- One of two cheeks that carry a rover's wheel bogie at the end of a leg.
- Datum: the bogie's pivot axis. A flanged plastic bush, 14 mm outside and 4 mm long under its flange, is pressed in there for a 12 mm pin.
- The leg ends in a plate 38 mm wide. Its four M4 threads are 24 mm apart along the leg and 20 across, centred 61.9 mm from the datum. The strap lies on its outer face.
- The pair's inner faces are 43 mm apart. A loose stop pin, 8 mm thick and 48.4 mm long, lies between them, 15.5 mm from the datum toward the leg, and must be held at both ends.
- Load at the pivot: 690 N across the strap in its own plane, and 70 N sideways.
- Sand and wet; four a year.

690 N across the strap, 50 mm from the nearest screws, bends it with 35 N m. A flat bar 38 mm wide and 4 mm thick, less two screw holes, has a section modulus of about 770 mm3, so the stress is 45 MPa. The 70 N sideways adds about as much. 7075 carries both well and stays stiff and dent-free at 4 mm, which is also the bush's length.

The outline is laser-cut: as wide as the leg's plate, and round about the pivot with a 19 mm radius. The bush's hole is then reamed to 14 mm, because a laser edge is too rough for a press fit.

The stop pin needs no fastener. I sink a blind seat, 8.1 mm wide and 3 mm deep, into each inner face. The pin enters 2.7 mm at each end and is captive once both straps are on, with 1 mm of metal left outside it.

CAD program (CadQuery, mm):

```python
"""Fork strap. Its inner face, with the seat of the stop pin, is z = 0.
x runs down the leg from its upper end; the bogie's pivot axis is at x = SHORT_LEG, 199.9."""

import math
import cadquery as cq

PIVOT_HEIGHT = 330
CLEARANCE = {2.5: 2.9, 3: 3.4, 4: 4.5, 5: 5.5, 6: 6.6, 8: 9}
PLATE = 4
PLATE_WIDTH = 38
KNEE_RISE, BOGIE_X, BOGIE_Z = 6, -125, 180  # the leg's centre line starts 6 above its pivot on the rover's body, and ends at the bogie's pivot

KNEE, BOGIE = (0, PIVOT_HEIGHT + KNEE_RISE), (BOGIE_X, BOGIE_Z)
SHORT_LEG = math.dist(KNEE, BOGIE)
SCREW_ALONG = 24
SCREW_ACROSS = 20
STRAP_JOINT = 138
STRAP_START = 117
BOGIE_BUSH = 14
BOGIE_STOP_R = 15.5
BOGIE_STOP_D = 8
BOGIE_STOP_SEAT = 3
SIDES = (-1, 1)


def four(middle):
    """The screws of a leg joint."""
    return [(middle + u * SCREW_ALONG / 2, v * SCREW_ACROSS / 2) for u in SIDES for v in SIDES]


STRAP_EYE, STRAP_PIN = (SHORT_LEG, 0), (SHORT_LEG - BOGIE_STOP_R, 0)

strap = (
    cq.Workplane("XY")
    .moveTo(STRAP_START, -PLATE_WIDTH / 2)
    .lineTo(SHORT_LEG, -PLATE_WIDTH / 2)
    .threePointArc((SHORT_LEG + PLATE_WIDTH / 2, 0), (SHORT_LEG, PLATE_WIDTH / 2))
    .lineTo(STRAP_START, PLATE_WIDTH / 2)
    .close()
    .extrude(PLATE)
    .edges("|Z and <X")
    .fillet(5)
)
strap = (
    strap.pushPoints([STRAP_EYE])
    .circle(BOGIE_BUSH / 2)
    .cutBlind(PLATE)
    .pushPoints(four(STRAP_JOINT))
    .circle(CLEARANCE[4] / 2)
    .cutBlind(PLATE)
    .pushPoints([STRAP_PIN])
    .circle((BOGIE_STOP_D + 0.1) / 2)
    .cutBlind(BOGIE_STOP_SEAT)
)

result = strap
```
